- Job: the bearing under a monitor's stand. The stand turns by hand, 45 degrees each way, over a disc that stays on the desk.
- Below it: the flat galvanised disc. Slots in the disc reach out to 81 mm from the swivel axis, and the bearing mustn't run over them.
- Above it: a steel plate 3 mm thick and 204 mm across, parallel to the disc with a 3 mm gap. The bearing must turn with this plate, which has three 4.4 mm holes on a 92 mm radius, at 30, 150 and 270 degrees. Nothing may stand out above the plate.
- Load: 150 N downward, centred up to 20 mm off the axis.
- Dry office, no grease and no upkeep.
- 100,000 a year.

Slow turning on bare zinc without grease calls for acetal, which slides well dry. A flat ring fills the 3 mm gap. It runs from 176 to 192 mm in diameter, so its inner edge stays 7 mm outside the disc's slots and its outer edge 6 mm inside the plate's. That wide stance keeps a load 20 mm off the axis well within the ring.

The 8 mm width is ample: 150 N over 4,620 mm2 is 0.03 N/mm2.

Three 4 mm pegs drop into the plate's holes with 0.2 mm of play a side, so the ring turns with the plate without screws. They are 2.5 mm high and end 0.5 mm below the plate's upper face.

It is injection moulded. The mould parts at the ring's upper face, so the pegs lie in one half, with 1 degree of draft to release them, and the sliding face stays free of a parting line.

The model, in CadQuery:

```python
"""Glide ring."""

from math import cos, radians, sin, tan
import cadquery as cq

RING_D = 192
RING_W = 8
RING_T = 3


def polar(r, angle):
    return r * cos(radians(angle)), r * sin(radians(angle))


def post(d, z0, z1, draft=0.5):
    """A round post or core pin, d across at z0, that narrows by its draft toward z1."""
    return (
        cq.Workplane("XZ")
        .polyline([(0, z0), (d / 2, z0), (d / 2 - abs(z1 - z0) * tan(radians(draft)), z1), (0, z1)])
        .close()
        .revolve(360, (0, 0, 0), (0, 1, 0))
    )


RING_PEGS = [polar((RING_D - RING_W) / 2, a) for a in (30, 150, 270)]


def make_washer(bore, outside, t):
    return cq.Workplane("XY").circle(outside / 2).circle(bore / 2).extrude(t)


ring = make_washer(RING_D - 2 * RING_W, RING_D, RING_T)
for x, y in RING_PEGS:
    ring = ring.union(post(4, RING_T, RING_T + 2.5, 1).translate((x, y, 0)))

result = ring
```
